An electronic compass must sit well to the side of a robot's mast, away from the camera's leads. Design the arm that carries it. Datum: the mast's centre line at the arm's height, x to the right. The mast is 45 mm wide, and the arm lies against its flat front. Two M4 bolts at x = ±12.5 come from the front, each in an 8 mm sleeve that bears on the arm's far wall. The compass stands on top on two M3 screws at x = 331.5 and 379.5, also in 8 mm sleeves, put in from below. Its thin wires drop at x = 368.5 through a grommet in a 6 mm hole and should run hidden to the mast. The drive wheels' outer ends are at x = 395; don't pass them. The compass weighs 8 g, but someone will snag the end with 20 N. 20 a year.

Hidden wires mean a hollow arm, and a compass rules out a steel one. A 20 mm square 6063 tube with 1.5 mm walls does both and weighs about 0.12 kg. It is sawn to 414 mm, from 23.5 mm left of the mast's centre to 390.5 mm right, just inside the wheels' ends.

The snag load acts 378 mm from the nearer bolt: 20 x 378 = 7,560 N mm on about 600 mm³, or 13 MPa. A forward pull bends the arm across the holes at that bolt, which leave about 415 mm³: 18 MPa, still only about a tenth of the yield strength of 6063-T6. The tube is stiff enough, and 20 mm of height leaves room for the sleeves.

At each bolt and compass screw one wall has an 8.3 mm hole for the sleeve, and the opposite wall only the screw's clearance, 4.5 or 3.4 mm. The screw then clamps that far wall against its neighbour without squashing the tube. The wires enter through the 6 mm hole on top and leave by the open left end. The tube is drilled in a jig and powder-coated.

The model, in OpenSCAD:

```openscad
// Boom. The origin is the middle of its left end, 23.5 mm left of the mast's centre line; x runs right, y back to the mast, z up.
// MAST_X, BOOM_X, COMPASS_X and COMPASS_LEAD_X count from the robot's middle, 177.5 mm right of the mast's centre line.

$fn = 96;

HALF = 200;  // half width of the robot's body
CLEAR_3 = 3.4;  // clearance holes
CLEAR_4 = 4.5;
MAST_W = 45;
MAST_X = -HALF + MAST_W / 2;
BOOM = 20;
BOOM_WALL = 1.5;
BOOM_L = 414;
BOOM_X = -201;
BOOM_BOLT_PITCH = 25;
TUBE_R = 2;
COMPASS_X = 178;
COMPASS_SCREWS = 48;
COMPASS_LEAD_X = 191;
BOOM_LEAD_HOLE = 6;
SLEEVE_PLAY = 0.3;  // in the wall through which a sleeve goes in
BOOM_SLEEVE = 8;
SIDES = [-1, 1];

BOOM_BOLTS = [for (s = SIDES) MAST_X + s * BOOM_BOLT_PITCH / 2];
COMPASS_POSTS = [for (s = SIDES) COMPASS_X + s * COMPASS_SCREWS / 2];

module rounded_rectangle(w, h, r) {
    offset(r = r)
        square([w - 2 * r, h - 2 * r], center = true);
}

module box_section(w, h, wall) {
    difference() {
        rounded_rectangle(w, h, TUBE_R);
        rounded_rectangle(w - 2 * wall, h - 2 * wall, TUBE_R - wall);
    }
}

// A screw hole through both walls, widened for the sleeve in the lower one.
module sleeve_hole(clear) {
    cylinder(d = clear, h = 2 * BOOM, center = true);
    translate([0, 0, -BOOM])
        cylinder(d = BOOM_SLEEVE + SLEEVE_PLAY, h = BOOM);
}

difference() {
    rotate([90, 0, 90])
        linear_extrude(BOOM_L)
            box_section(BOOM, BOOM, BOOM_WALL);

    for (x = BOOM_BOLTS)
        translate([x - BOOM_X, 0, 0])
            rotate([-90, 0, 0])
                sleeve_hole(CLEAR_4);

    for (x = COMPASS_POSTS)
        translate([x - BOOM_X, 0, 0])
            sleeve_hole(CLEAR_3);

    // the compass wires run inside
    translate([COMPASS_LEAD_X - BOOM_X, 0, BOOM / 2])
        cylinder(d = BOOM_LEAD_HOLE, h = 4 * BOOM_WALL, center = true);
}
```
